- Seat of a small relief valve in a jack's steel base. It carries a ball that must lift when the pump's oil reaches 70.4 MPa.
- Depths are from the base's front face.
- Ball: 3 mm, hardened, centred 21.17 mm deep when shut; a spring presses it inward with 108 N.
- Bore for the seat: 5.5 H7, from 22.45 to 33 mm deep, reached from the front through a 7 mm bore. Oil comes from the far end.
- The oil pushes the whole seat outward, towards the ball. It must never move, nor let oil past its outside.
- Clean mineral oil; no access after assembly.
- 20,000 a year.

Spring and pressure fix the orifice: 108 N / 70.4 MPa is 1.53 mm², a hole of 1.4 mm. Its sharp edge is the sealing line. A 3 mm ball on it has its centre 1.33 mm in front, so the face lies 22.5 mm deep.

The seat is turned from C45 in one chucking, which keeps hole, face and outside true to each other.

Oil pushes it out with 1.6 kN (70.4 x 22.6 mm²). A press fit holds and seals it without a thread. The outside is 5.55 h7, so even the loosest pair is about 0.025 mm tight. I estimate that this grips with 3 kN, still to be tested.

The length is 10 mm, nearly all the bore offers, because grip grows with length. The last millimetre tapers by 0.3 mm on the radius, to start the seat straight.

The model, in CadQuery:

```python
"""Overload seat. The ball lies on the orifice at z = 0."""

import cadquery as cq

SMALL_EDGE = 0.3
ORIFICE_D = 1.4
INSERT_D, INSERT_L, INSERT_GRIP, INSERT_LEAD = 5.5, 10, 0.05, 1  # the overload ball's seat; its press fit holds it against the pump's pressure

outside = (INSERT_D + INSERT_GRIP) / 2
seat = (
    cq.Workplane("XZ")
    .polyline([
        (ORIFICE_D / 2, 0),
        (outside, 0),
        (outside, INSERT_LEAD - INSERT_L),
        (outside - SMALL_EDGE, -INSERT_L),
        (ORIFICE_D / 2, -INSERT_L),
    ])
    .close()
    .revolve(360, (0, 0, 0), (0, 1, 0))
)

result = seat
```
